Leads from the next joint arrive through the middle of a round circuit board and must not rub on it or pull at their plugs. I'd like a guard over the board that steers and holds them.

It is clamped between standoffs with M3 studs, 5.5 mm across flats, on a 76 mm circle at 45° to the centre lines, 6 mm above the board. The leads pass through a rubber grommet on the axis, made for a 20 mm hole in a 1.5 mm panel.

Power sockets under the guard are 5.2 mm high. Signal plugs stand 7.3 mm high; they lie more than 25 mm out along three of the four centre lines and up to 20 mm to either side, and must be pulled by hand. Along the fourth, power plugs are pulled outward. A cover presses down on the standoffs, 50 N each. 1,200 a year.

The grommet fixes the thickness at 1.5 mm, and nothing needs a bend, so this is a flat laser-cut blank in 5052-H32. The standoffs carry the cover's 50 N straight through, so the plate isn't bent by it.

The signal plugs are taller than the gap under the plate. A 64 mm square is therefore cut back on all four sides by bites 43 mm wide that begin 22 mm from the axis. What remains is a middle with four corner lugs. The signal plugs rise freely through three of the bites, the fourth bares the power plugs, and the lugs keep about 3.4 mm of metal round each 3.4 mm screw hole. Below, the power sockets have 0.8 mm of air.

Two slots of 4 × 2 mm beside the grommet take a cable tie, so a pull on the leads ends at the plate and not at the plugs. Corners are rounded and the blank is tumbled, since loose leads lie against its edges.

CAD program (CadQuery, mm):

```python
"""Guard plate."""

import math
import cadquery as cq

M3_CLEAR = 3.4
STACK_PCD = 76
STACK_CLOCK = 45
GUARD_T = 1.5
GUARD_W = 64
GUARD_BITE = (43, 22, 8)  # width, distance from the axis, corner radius
GUARD_CORNER = 4
GROMMET = (20, 15, 25, 2)  # hole, bore, flange, flange thickness
TIE_SLOT = (4, 2)  # a cable tie holds the next joint's leads here, before their plugs
TIE_SLOTS = [(-17, side * 3.5) for side in (-1, 1)]


def polar(radius, angle):
    return radius * math.cos(math.radians(angle)), radius * math.sin(math.radians(angle))


def bolt_circle(pcd, count, clock=0):
    return [polar(pcd / 2, clock + k * 360 / count) for k in range(count)]


POSTS = bolt_circle(STACK_PCD, 4, STACK_CLOCK)


def guard_blank():
    blank = (
        cq.Workplane("XY")
        .box(GUARD_W, GUARD_W, GUARD_T, centered=(True, True, False))
        .edges("|Z")
        .fillet(GUARD_CORNER)
    )
    bite = (
        cq.Workplane("XY")
        .box(GUARD_W, GUARD_BITE[0], GUARD_T, centered=(False, True, False))
        .edges("|Z")
        .fillet(GUARD_BITE[2])
        .translate((GUARD_BITE[1], 0, 0))
    )
    for k in range(4):  # the plugs stay within reach
        blank = blank.cut(bite.rotate((0, 0, 0), (0, 0, 1), k * 90))
    return (
        blank.edges("|Z")
        .filter(
            lambda e: math.isclose(
                abs(e.Center().x) + abs(e.Center().y), (GUARD_W + GUARD_BITE[0]) / 2, abs_tol=1e-4
            )
        )
        .fillet(1.5)
    )


plate = (
    guard_blank()
    .faces(">Z")
    .workplane(origin=(0, 0, 0))
    .hole(GROMMET[0])
    .pushPoints(POSTS)
    .hole(M3_CLEAR)
    .pushPoints(TIE_SLOTS)
    .slot2D(*TIE_SLOT)
    .cutThruAll()
)

result = plate
```
